A walking robot wears soft, white moulded shoes. Their heels scuff against steps and furniture, so each gets a hard dark guard round the back.

- Datum: ankle centre, toes toward -y, z up.
- Shoe surface: a rounded oval, 98 mm wide with its heel at y = 61 at z = -53, and 96.6 mm wide with its heel at y = 60.3 at z = -31.
- The sole starts at z = -53 and stands out to 52 mm each side and to y = 63. The guard must stay within it, so that the sole meets a wall first.
- A raised ridge runs round the shoe's heel above z = -27. Leave it free.
- The guard goes on from behind, after the shoe is moulded.
- Load: scuffs and light knocks.
- Left and right feet use the same shoe. Yearly need: 300.

The guard is a thin U that follows the shoe, printed in PA12 powder and finished in gloss black. Nylon resists scuffing, and at 300 a year the curved shape needs no mould.

It stands 1.5 mm proud of the shoe, so it reaches about 50.5 mm to each side and y = 62.5 at the heel. The sole still stands out beyond it. Behind the heel 0.1 mm is left for glue. Along the flanks the guard lies close, which centres it as it is pushed on.

The lower edge runs 0.2 mm above the sole. The upper edge is at z = -38 round the heel, rises to about z = -31 beside the ankle, and falls again to the front ends near y = -26. It stays under the ridge all the way. The long arms add glued area on the flanks, where a knock from the side would peel a short piece. The shape is symmetric, so one part serves both feet.

The part in build123d (millimetres):

```python
"""Heel counter."""

import math
from functools import cache
from build123d import *

GLUE = 0.1
LEAN = 3.5
FAR = 400
Y = Vector(0, 1, 0)
SIDE = Plane.YZ  # sketches in (y, z), raised along +x
CUT = Mode.SUBTRACT


def polar(r, degrees, x=0, y=0):
    return x + r * math.cos(math.radians(degrees)), y + r * math.sin(math.radians(degrees))


def outline(*corners):
    """A polygon of corners (x, y) or (x, y, fillet radius)."""
    spots, runs = [Vector(c[0], c[1]) for c in corners], []
    for k, corner in enumerate(corners):
        p = spots[k]
        a, b = (spots[k - 1] - p).normalized(), (spots[(k + 1) % len(spots)] - p).normalized()
        r, half = (*corner, 0)[2], math.acos(a.dot(b)) / 2
        runs.append([p + a * (r / math.tan(half)), p + (a + b).normalized() * (r / math.sin(half) - r), p + b * (r / math.tan(half))] if r else [p])
    return joined(runs)


def joined(runs):
    edges = []
    for run, after in zip(runs, (*runs[1:], runs[0])):
        if len(run) == 3:
            edges.append(Edge.make_three_point_arc(*run))
        if (after[0] - run[-1]).length > 1e-6:
            edges.append(Edge.make_line(run[-1], after[0]))
    return Face(Wire(edges))


def prism(plane, sketch, z0=-FAR, z1=FAR):
    return Solid.extrude(plane.offset(z0) * sketch, plane.z_dir * (z1 - z0))


def section(z, x0, x1, y0, y1, n, side=0, count=20):
    """With side it is the outline of a moulded front (-1) or rear (1) half, whose flanks lean in from the seam at y = 0."""
    points = []
    if side:
        y1 = y1 if side > 0 else -y0
        y0 = -y1
    for k in range(count):
        c, s = polar(1, 128 + k * 360 / count)
        r = (abs(c) ** n + abs(s) ** n) ** (-1 / n)
        y = (y0 + y1 + (y1 - y0) * r * s) / 2
        points.append(((x0 + x1) / 2 + ((x1 - x0) / 2 - side * y * math.tan(math.radians(LEAN))) * r * c, y, z))
    return Wire(Edge.make_spline(points, periodic=True, parameters=list(range(count + 1))))


def even(rows, count):
    """Rows at even steps, on curves through the given ones that never overshoot them."""
    steps = [math.hypot(b[0] - a[0], max(abs(v - u) for u, v in zip(a[1:5], b[1:5]))) for a, b in zip(rows, rows[1:])]
    rates = [[(v - u) / h for u, v in zip(a, b)] for a, b, h in zip(rows, rows[1:], steps)]
    slopes = [rates[0], *([2 * p * q / (p + q) if p * q > 0 else 0 for p, q in zip(a, b)] for a, b in zip(rates, rates[1:])), rates[-1]]
    out = []
    for i in range(count):
        s, k = i * sum(steps) / (count - 1), 0
        while k < len(steps) - 1 and s > steps[k]:
            s, k = s - steps[k], k + 1
        t, h = s / steps[k], steps[k]
        out.append([(1 + 2 * t) * (1 - t) ** 2 * a + t * (1 - t) ** 2 * h * p + t * t * (3 - 2 * t) * b + t * t * (t - 1) * h * q for a, b, p, q in zip(rows[k], rows[k + 1], slopes[k], slopes[k + 1])])
    return out


@cache
def body(rows, wall=0.0, closed=(), count=12, side=0):
    """The solid through rows, or with wall what lies that far inside it (outside, if negative). The room runs out through an end unless that is closed."""
    rows = even(rows, count)
    if wall:
        inner = []
        for k, row in enumerate(rows):
            a, b = rows[max(k - 1, 0)], rows[min(k + 1, count - 1)]
            slopes = [(b[i] - a[i]) / (b[0] - a[0]) * (1 if i % 2 else -1) for i in range(1, 5)]
            lean = sum(slopes) / 4
            drop = wall * lean / math.hypot(1, lean)
            if k == 0:
                drop = -wall if "bottom" in closed else 0.5
            elif k == count - 1:
                drop = wall if "top" in closed else -0.5
            inner.append([row[0] - drop, *(row[i + 1] + (wall * math.hypot(1, m) - m * drop) * (-1 if i % 2 else 1) for i, m in enumerate(slopes)), row[5]])
        rows = inner
    return Solid.make_loft([section(*row, side) for row in rows])


def centred(*rows):
    """Rows (z, half width, y0, y1, fullness) of a body that is symmetric from side to side."""
    return tuple((z, -half, half, y0, y1, n) for z, half, y0, y1, n in rows)


def panel(rows, within, way, thick=1.5, **how):
    """A panel that is glued on to a cover, on the side that way points to."""
    with BuildPart() as part:
        add(body(rows, -thick, **how))
        add(within, mode=Mode.INTERSECT)
        add(Pos(way * GLUE) * body(rows, **how), mode=CUT)
    return part.part


SOLE_TOP = -53
SHOE = centred((SOLE_TOP, 49, -143, 61, 3), (-41, 48.6, -134, 60.6, 2.8), (-31, 48.3, -111, 60.3, 2.6), (-19, 48, -83, 60, 2.6), (-5, 47.5, -60, 59.5, 2.6), (12, 47, -42, 59, 2.6))

result = panel(SHOE, prism(SIDE, outline((-18, SOLE_TOP + 0.2), (-26, -40, 3), (-2, -31, 10), (30, -38, 10), (FAR, -38), (FAR, SOLE_TOP + 0.2))), Y, count=9)
```
